- Dark window in front of a robot's left stereo camera, which works in infrared and sees 120 degrees.
- Datum: mid-plane (x, left is negative), drive axle (y, forward), floor (z), in mm.
- Cover: 3 mm wall. At this height its outer face follows |x/190|^2.5 + |y/228|^2.5 = 1 in plan, with 1 degree of draft.
- Opening, drawn in the plane y 230: corners at x −70, z 119 and 126, and at x −165, z 115 and 133; radii 3 and 6. From that plane it widens inward, straight toward the rear, by 1 degree on every side; where it meets the outer face at its outer end, near y 137, that makes 1.6 a side.
- The window goes in from behind and should lie flush outside, so that no dirt collects.
- A neighbouring shell's lap comes forward to y 114 behind the wall.
- Wiped daily; 4,000 a year.

The face curves round the robot's corner, from about y 220 to y 140, so a flat cut pane can't lie flush. I mould it in smoke-tinted acrylic that passes infrared.

In section it is a shallow hat. The crown fills the opening with 0.3 of gap all round and continues the cover's outer face. A flange reaches 2.5 past the opening behind the wall and takes the glue, with 0.1 left for the bond. A knock from outside then loads the glue, but wiping finds no edge.

Crown, sides and flange are all 1.8 thick. A solid plug would be 4.9 in the opening, and would sink and distort the picture. The flange is cut off at y 122.5, clear of the neighbour's lap. Gating at the flange's inner end keeps the mark out of the camera's view.

The part in CadQuery (millimetres):

```python
"""Left eye window."""

import math
import cadquery as cq

WALL = 3
DRAFT = 1
BOND = 0.1
SLOPE = math.tan(math.radians(DRAFT))
HALF_W, REAR_Y, FRONT_Y, REAR_N, FRONT_N = 192, -234, 230, 2.8, 2.5
BELT_Z = 236
PANE_T, PANE_GAP, EYE_END_Y = 1.8, 0.3, 122.5
EYE = [(70, 119, 3), (165, 115, 6), (165, 133, 6), (70, 126, 3)]


def spaced(points, count):
    """So many points at even steps along a fine polyline."""
    run = [0]
    for a, b in zip(points, points[1:]):
        run.append(run[-1] + math.dist(a, b))
    out, i = [points[0]], 0
    for k in range(1, count - 1):
        s = run[-1] * k / (count - 1)
        while run[i + 1] <= s:
            i += 1
        t = (s - run[i]) / (run[i + 1] - run[i])
        out.append(tuple(u + (v - u) * t for u, v in zip(points[i], points[i + 1])))
    return [*out, points[-1]]


def arch(place, n):
    """Half a superellipse; place(u, v) puts its unit points in space."""
    fine = []
    for k in range(361):
        c, s = math.cos(math.pi * k / 360), math.sin(math.pi * k / 360)
        r = (abs(c) ** n + abs(s) ** n) ** (1 / n)
        fine.append((c / r, s / r))
    points = spaced(fine, 17)
    step = math.dist(*points[:2])
    ways = [(place(*b) - place(*a)) * (step / math.dist(a, b)) for a, b in (fine[:2], fine[-2:])]
    return cq.Edge.makeSpline([place(*p) for p in points], tangents=ways, parameters=list(range(17)), scale=False)


def base_ring(inset, z):
    """A level ring of two arches, widest at y = 0."""
    inset += (BELT_Z - z) * SLOPE
    half, rear, front = HALF_W - inset, REAR_Y + inset, FRONT_Y - inset
    return cq.Wire.assembleEdges([
        arch(lambda u, v: cq.Vector(half * u, front * v, z), FRONT_N),
        arch(lambda u, v: cq.Vector(-half * u, rear * v, z), REAR_N),
    ])


def base_body(inset, low, high):
    return cq.Workplane(obj=cq.Solid.makeLoft([base_ring(inset, low), base_ring(inset, high)], True))


def grown(corners, by, y):
    """A convex outline (x, z, radius), anticlockwise, made larger all round and set upright at y."""
    arcs = []
    for before, (x, z, r), after in zip([corners[-1], *corners], corners, [*corners[1:], corners[0]]):
        here = cq.Vector(x, y, z)
        a = (here - cq.Vector(before[0], y, before[1])).normalized()
        b = (cq.Vector(after[0], y, after[1]) - here).normalized()
        # outward normals of the two sides, and the centre of the corner's arc
        m, n = cq.Vector(a.z, 0, -a.x), cq.Vector(b.z, 0, -b.x)
        centre = here - (m + n) * (r / (1 + m.dot(n)))
        arcs.append([centre + way * (r + by) for way in (m, (m + n).normalized(), n)])
    edges = []
    for arc, following in zip(arcs, [*arcs[1:], arcs[0]]):
        edges += [cq.Edge.makeThreePointArc(*arc), cq.Edge.makeLine(arc[-1], following[0])]
    return cq.Wire.assembleEdges(edges)


def eye_core(grow=0.0, rear=100):
    """The drafted opening for the eye window; it widens inward."""
    rings = [grown(EYE, grow + (FRONT_Y - y) * SLOPE, y) for y in (FRONT_Y, rear)]
    return cq.Workplane(obj=cq.Solid.makeLoft(rings, True))


def make_right_eye_window():
    rebate = (
        base_body(-2, 101, 149)
        .cut(base_body(WALL + BOND, 100, 150))
        .cut(eye_core(-PANE_GAP))
    )
    ahead = cq.Workplane("XY", origin=(0, EYE_END_Y, 0)).box(500, 200, 200, centered=(True, False, False))
    return (
        base_body(0, 103, 147)
        .intersect(eye_core(2.5))
        .cut(base_body(WALL + BOND + PANE_T, 102, 148))
        .cut(rebate)
        .cut(base_body(PANE_T, 104, 146).intersect(eye_core(-PANE_GAP - PANE_T)))
        .intersect(ahead)
    )


result = make_right_eye_window().mirror("YZ")
```
